- **Job:** hold one spring plunger with a suction cup, or one stack feeler, beside a bar on a lifting head.
- **Bar:** aluminium profile 40 x 40 mm with an 8 mm T-slot along the middle of each side. Positions along the bar must be adjustable.
- **Datum:** the bar's outer face and its underside.
- **Plunger:** vertical, 30 mm outside the face. It has an M16 x 1 sleeve whose collar seats from below, level with the bar's underside. The thread reaches 24 mm above the collar, and its nut is 24 mm across flats and 8 mm high.
- **Feeler:** on the same axis as a plunger. Its housing stands on the bracket, 40 mm wide along the bar, from 13 mm inside the axis to 20 mm outside it. Its M16 x 1 thread reaches 32 mm down from the housing and takes the same nut from below.
- **Load:** up to 170 N down, the full pull of one cup.
- **Room:** the closest neighbour along the bar is 87 mm away, centre to centre.
- **Mass:** it rides on the lifted head, so light.
- 1920 a year.

At 1920 a year, with a right-angled job to do, the part can be a slice of standard angle. I take 50 x 40 x 4 mm in 6063-T6, saw it 40 mm wide and drill it in a jig.

The 40 mm leg covers the bar's side. Two M6 screws, 24 mm apart, enter a double nut in the slot. Two screws stop the bracket from turning, and it still slides when they are loose.

The 50 mm leg points outward, level with the bar's underside. It has a 16.5 mm hole at 30 mm, which leaves the plunger's nut about 12 mm from the upright leg.

A cup pulling 170 N bends the root with a 26 mm lever: 4420 N mm / 107 mm³ = 41 MPa, well below the alloy's yield. The plunger needs 4 of its 24 mm of thread for the leg and 8 for the nut. The feeler goes through the same hole from above; its housing then covers the two M6 screws, so they are tightened first.

The part in build123d (millimetres):

```python
"""Cup bracket. Cut from angle; its heel lies along the cup bar's lower outer edge."""

from build123d import *

BAR = 40
SLOT_SCREWS = [(-12, 0), (12, 0)]
BRACKET_OUT, BRACKET_W, BRACKET_T, CUP_OUT = 50, 40, 4, 30
CLEAR = {4: 4.5, 5: 5.5, 6: 6.6, 8: 9, 10: 11, 12: 13.5, 16: 17.5}
UP = (0, 0, 1)
FORE = (0, -1, 0)
AFT = (0, 1, 0)
RIGHT = (1, 0, 0)
UNDER_TOP = (Align.CENTER, Align.CENTER, Align.MAX)


def on(point, z=UP, x=None):
    """A place at the point, with its z axis that way."""
    return Location(Plane(point, x_dir=x or (AFT if abs(z[0]) > 0.9 else RIGHT), z_dir=z))


def front(x, y, z):
    """A place whose z axis points to the machine's front, and whose y axis points up."""
    return on((x, y, z), FORE)


def holes(place, points, d, depth):
    """Holes down from the XY plane of a place."""
    with Locations(*[place * Pos(*p) for p in points]):
        Cylinder(d / 2, depth, align=UNDER_TOP, mode=Mode.SUBTRACT)


def prism(points, z0, z1, place=Location(), mode=Mode.ADD):
    plane = Plane(place * Pos(0, 0, z0))
    with BuildSketch(plane) as section:
        Polygon(*points, align=None)
    extrude(section.sketch, amount=z1 - z0, dir=plane.z_dir, mode=mode)


t = BRACKET_T
with BuildPart() as part:
    prism([(0, 0), (BRACKET_OUT, 0), (BRACKET_OUT, t), (t, t), (t, BAR), (0, BAR)], -BRACKET_W / 2, BRACKET_W / 2, front(0, 0, 0))
    holes(Pos(CUP_OUT, 0, t), [(0, 0)], 16.5, t)
    holes(on((t, 0, BAR / 2), RIGHT), SLOT_SCREWS, CLEAR[6], t)

result = part.part
```
